A robot's base has a large opening in its side. A plate closes it, and in turn carries a small hatch over the backup cells. Positions are from the plate's centre, y up; 400 plates a year.

- Base: opening 78 × 146 mm on a flat pad 110 mm wide that ends 81 mm above the centre; M4 threads at (±47, ±73). A 1 mm rubber gasket lies between.
- Hatch: 80 × 112 mm, centred at (0, 6), held by M4 × 10 screws at (±33, -43) and (±33, 55). Hatch and gasket take up 4 mm of their length.
- Cells: their holder, 34 mm wide and 77 mm high over its ears, stands behind the hatch and must be reached through the plate.
- That holder hangs from two M3 screws at (±15, 65), put in from outside.
- Protection IP40. The hatch is opened every few years by someone with a hex key and no spare nuts.

The hatch screws set the thickness. They have 10 - 4 = 6 mm left, so a plate of 5 mm, threaded right through, gives them one and a quarter diameters of thread in aluminium, without nuts or inserts.

I cut it by laser from 5052 sheet, 110 × 162 mm with R6 corners, so it lies flush with the pad. The window is 52 × 84 mm with R9 corners. The holder can be reached through it, and it still leaves a land for the hatch's gasket and threads.

The other six heads are sunk 3 mm, with 2 mm of metal under them. This makes the M3 heads flush. Those seats are milled, the rest needs only drilling and tapping. The plate is then tumbled and painted.

The part in build123d (millimetres):

```python
"""Side plate."""

import math
from collections import namedtuple
from build123d import *

GASKET_GAP = 0.8
PITCH = {3: 0.5, 4: 0.7, 5: 0.8, 6: 1, 10: 1, 16: 1.5}
CLEARANCE = {3: 3.4, 4: 4.5, 5: 5.5, 6: 6.6}
HEAD = {3: 5.5, 4: 7, 5: 8.5, 6: 10}
PAD_X = 101
PAD_W = 110
PAD_TOP = 180
SIDE, SIDE_R, SIDE_T, SIDE_SCREWS = (PAD_W, 162), 6, 5, (94, 146)  # the plate on the pad
HATCH_Z = 105
HATCH_SCREWS, HATCH_WINDOW = (66, 98), (52, 84)
CARRIER_SCREW = (15, 65)  # above the hatch, from the middle of the side plate
WAYS = {"+X": ((1, 0, 0), (0, 1, 0)), "-X": ((-1, 0, 0), (0, -1, 0)), "+Y": ((0, 1, 0), (-1, 0, 0)), "-Y": ((0, -1, 0), (1, 0, 0)), "+Z": ((0, 0, 1), (1, 0, 0)), "-Z": ((0, 0, -1), (-1, 0, 0))}
HERE, OVER = Location(), Rot(0, 180, 0)


def facing(way, x=0, y=0, z=0):
    """A place at x, y, z whose own z looks that way."""
    return Location(Plane((x, y, z), x_dir=WAYS[way][1], z_dir=WAYS[way][0]))


def up(height):
    return Pos(0, 0, height)


def grid(place, size, rows=2):
    return [place * Pos(side * size[0] / 2, size[1] * (k / (rows - 1) - 0.5), 0) for side in (1, -1) for k in range(rows)]


def spots(place, points):
    return [place * Pos(x, y, 0) for x, y in points]


def pair(point):
    return [point, (-point[0], point[1])]


SIDE_FACE = facing("-X", -PAD_X, 0, PAD_TOP - SIDE[1] / 2)
HATCH_AT = Pos(0, HATCH_Z - SIDE_FACE.position.Z, SIDE_T)  # the hatch's middle, on the side plate's outer face
Bolts = namedtuple("Bolts", "m length seats grip")  # seats: under the heads; grip: from there to the thread
COVER_SEAT = 3.2  # a cover's thickness under its screws


def cover_bolts(face, points, m=4):
    return Bolts(m, 10, spots(face * up(GASKET_GAP + COVER_SEAT), points), GASKET_GAP + COVER_SEAT)


HATCH_POINTS = [(p.position.X, p.position.Y) for p in grid(HERE, HATCH_SCREWS)]
SIDE_BOLTS = Bolts(4, 10, grid(up(SIDE_T - 3), SIDE_SCREWS), SIDE_T - 3 + GASKET_GAP)
CARRIER_BOLTS = Bolts(3, 8, spots(up(SIDE_T - 3), pair(CARRIER_SCREW)), SIDE_T - 3)
Cut = namedtuple("Cut", "kind places d depth more")


def drilled(places, d, depth):
    return Cut("drill", places, d, depth, None)


def tapped(places, m, depth, through=False):
    return Cut("tap", places, m, depth, through)


def sunk(places, d, height):
    """A flat seat for a head, with its way cleared up to height."""
    return Cut("sink", places, d, height, None)


def passing(bolts, thick=None, from_below=False):
    thick = thick or bolts.grip
    return drilled([seat * up(-thick) * OVER for seat in bolts.seats] if from_below else bolts.seats, CLEARANCE[bolts.m], thick)


def threaded(bolts, through=None):
    depth = through or math.ceil(2 * (bolts.length - bolts.grip + 1.5 * PITCH[bolts.m])) / 2
    return tapped([seat * up(-bolts.grip) for seat in bolts.seats], bolts.m, depth, bool(through))


def tap_drill(m):
    return m - PITCH[m]


def turned(profile, place=HERE):
    """A solid of revolution about z, from (radius, z) corners."""
    return place * Solid.revolve(Face(Wire.make_polygon([(r, 0, z) for r, z in profile])), 360, Axis.Z)


def rod(place, d, z0, z1):
    return place * up(z0) * Solid.make_cylinder(d / 2, z1 - z0)


def prism(place, outline, z0, z1, taper=0):
    return place * up(z0) * (Solid.extrude_taper(outline.face(), (0, 0, z1 - z0), taper) if taper else Solid.extrude(outline.face(), (0, 0, z1 - z0)))


def arc_slot(radius, start, end, width):
    with BuildSketch() as sketch:
        with BuildLine():
            arc = CenterArc((0, 0), radius, start, end - start)
        SlotArc(arc, width)
    return sketch.sketch


def straight_slot(length, width):
    with BuildSketch() as sketch:
        SlotOverall(length, width)
    return sketch.sketch


def cutter(cut):
    """The room that one feature takes, about its place."""
    r, above = (cut.d or 0) / 2, 0.2
    if cut.kind == "face":
        return prism(HERE, cut.more, 0, cut.depth)
    if cut.kind == "groove":
        return prism(HERE, arc_slot(*cut.more, cut.d), -cut.depth, above)
    if cut.kind == "slot":
        return prism(HERE, straight_slot(cut.more, cut.d), -cut.depth, above)
    if cut.kind in ("sink", "back"):
        return rod(HERE, cut.d, 0, cut.depth)
    if cut.kind == "bore" and cut.more:
        return turned([(0, above), (r + cut.more, above), (r + cut.more, 0), (r, -cut.more), (r, -cut.depth), (0, -cut.depth)])
    if cut.kind == "tap" and not cut.more:
        core, floor = tap_drill(cut.d) / 2, cut.depth + 2 * PITCH[cut.d]
        return turned([(0, above), (r, above), (r, -cut.depth), (core, -cut.depth), (core, -floor), (0, -floor - core * math.tan(math.radians(20)))])
    if cut.kind == "ream":
        return turned([(0, above), (r, above), (r, -cut.depth), (r - 0.1, -cut.depth), (r - 0.1, -cut.depth - 1), (0, -cut.depth - 1 - r * math.tan(math.radians(20)))])
    return rod(HERE, cut.d, -cut.depth - above * (cut.kind != "bore"), above)


def machined(cuts):
    """The cutters of a list of features, in rounds: each face, bore or slot as listed, then all holes together."""
    large = [[place * cutter(cut) for place in cut.places] for cut in cuts if cut.kind not in ("drill", "tap", "ream")]
    holes = [place * cutter(cut) for cut in cuts if cut.kind in ("drill", "tap", "ream") for place in cut.places]
    return large + [holes] * bool(holes)


def points(places):
    return [(place.position.X, place.position.Y) for place in places]


def sheet(outline, thickness):
    with BuildPart() as piece:
        extrude(outline, amount=thickness, dir=(0, 0, 1))
    return piece.part


SIDE_CUTS = [threaded(cover_bolts(HATCH_AT, HATCH_POINTS), SIDE_T), *(cut for bolts in (SIDE_BOLTS, CARRIER_BOLTS) for cut in (sunk(bolts.seats, HEAD[bolts.m] + 1, 3.2), passing(bolts, SIDE_T - 3)))]


def side_outline():
    with BuildSketch() as outline:
        RectangleRounded(*SIDE, SIDE_R)
        with Locations(*points([HATCH_AT])):
            RectangleRounded(*HATCH_WINDOW, 9, mode=Mode.SUBTRACT)
    return outline.sketch


blank = sheet(side_outline(), SIDE_T)
cuts = SIDE_CUTS

with BuildPart() as piece:
    add(blank)
    for cutters in machined(cuts):
        add(cutters, mode=Mode.SUBTRACT)

result = piece.part
```
